This plate joins a NEMA 17 motor to the end of a slide's frame and carries its thrust, 230 N running and 400 N in a jam. From the frame's underside and mid-plane, the motor axis is at height 25 mm. The motor has a 22 mm pilot, 2 mm high, and holes on a 31 mm square: the upper two tapped M3, 5 mm deep, the lower two clear for M3 rods from behind. The frame is a channel with a floor 7 mm high; its walls cover the plate's inner face beyond 14 mm each side up to height 21 mm, and beyond 15 mm from there up to height 30 mm. It has M4 threads at ±17.5 mm, height 16 mm, and 3.03 mm locating holes at ±11 mm, height 3.5 mm. A cover has 3.1 mm holes at ±9.5 mm, height 39 mm. Rubber stops with 4.5 mm stems sit at ±17 mm, height 34 mm. A nut 21.6 mm across passes through with the motor's screw. Loads travel over it at 47 mm. Indoors; 1,500 a year.

The frame hides the two lower motor holes, so no screw head can go there. I tap the plate M3 at those places for the rods and put ordinary screws through the upper two from inside. Their heads sit in bores 6 mm deep, leaving 2 mm of plate to clamp.

The M4 frame screws go in from the motor side, so their heads must lie below the motor's face. Notches 4.8 mm deep do that and leave 3.2 mm of the 8 mm plate. In a jam each screw takes 400 x 25 / 16 / 2 = 313 N.

The plate is milled from 6061 flat bar, 42 x 46 mm. The 22.05 mm pilot bore and four 2.98 mm holes for pressed 3 mm pins are finished in one set-up, because the two lower pins place the motor on the frame. The bore runs through, so the nut passes with 0.45 mm to spare. A shallow label recess is cut in the top edge.

CAD program (CadQuery, mm):

```python
"""Motor plate."""

import cadquery as cq

CLEAR = {2: 2.2, 2.5: 2.9, 3: 3.4, 4: 4.5}
SIDES = (-1, 1)
WIDTH = 42
AXIS_Z = 25
FLOOR_Z = 7
PORT_Y, PORT_Z = 17.5, 16
PORTS = [(s * PORT_Y, PORT_Z) for s in SIDES]
PIN_PRESS = 2.98
DOWELS = [(s * 11, FLOOR_Z / 2) for s in SIDES]
LOBE_Y = 9.5
LOBE_Z = 39
LOBES = [(s * LOBE_Y, LOBE_Z) for s in SIDES]
PLATE_T, CORNER = 8, 4
NOTCH_W = 8
NOTCH_DEPTH = 4.8
PILOT_BORE, MOTOR_BORE, MOTOR_BORE_DEPTH = 22.05, 6, 6
LABEL_L, LABEL_W, LABEL_DEPTH = 18, 4.5, 0.5
BUMPER_Y = 17
BUMPER_Z = 34
STEM_HOLE = 4
STEM_HOLE_DEPTH = 6.5
BUMPERS = [(s * BUMPER_Y, BUMPER_Z) for s in SIDES]
MOTOR_PITCH = 31
MOTOR_HOLES = [(a * MOTOR_PITCH / 2, b * MOTOR_PITCH / 2) for b in SIDES for a in SIDES]
MOTOR_TAPPED, MOTOR_THROUGH = MOTOR_HOLES[2:], MOTOR_HOLES[:2]
MOTOR_SCREWS, TIE_RODS = ([(y, AXIS_Z + z) for y, z in pair] for pair in (MOTOR_TAPPED, MOTOR_THROUGH))


def across(x):
    """The plane square to the axis at x; its coordinates are y and z."""
    return cq.Workplane("YZ", origin=(x, 0, 0))


def holes(plane, points, diameter, depth):
    """Cylinders from a plane, against its normal if depth is negative."""
    return plane.pushPoints(points).circle(diameter / 2).extrude(depth)


def notches(plane, y, z, width, depth):
    """Two round-ended notches, open to the sides."""
    points = [(side * (y + width / 2), z) for side in SIDES]
    return plane.pushPoints(points).slot2D(2 * width, width).extrude(depth)


def motor_plate_blank():
    height = AXIS_Z + WIDTH / 2
    return (
        across(0)
        .center(0, height / 2)
        .rect(WIDTH, height)
        .extrude(PLATE_T)
        .edges("|X and >Z")
        .chamfer(CORNER)
    )


inner, outer = across(0), across(PLATE_T)
label = (
    cq.Workplane("XY", origin=(PLATE_T / 2, 0, AXIS_Z + WIDTH / 2))
    .slot2D(LABEL_L, LABEL_W, 90)
    .extrude(-LABEL_DEPTH)
)

result = (
    motor_plate_blank()
    .cut(notches(outer, PORT_Y, PORT_Z, NOTCH_W, -NOTCH_DEPTH))
    .cut(label)
    .cut(holes(inner, [(0, AXIS_Z)], PILOT_BORE, PLATE_T))
    .cut(holes(inner, PORTS, CLEAR[4], PLATE_T))
    .cut(holes(inner, MOTOR_SCREWS, CLEAR[3], PLATE_T))
    .cut(holes(inner, MOTOR_SCREWS, MOTOR_BORE, MOTOR_BORE_DEPTH))
    .cut(holes(inner, TIE_RODS, 3, PLATE_T))
    .cut(holes(inner, DOWELS + LOBES, PIN_PRESS, PLATE_T))
    .cut(holes(inner, BUMPERS, STEM_HOLE, STEM_HOLE_DEPTH))
)
```
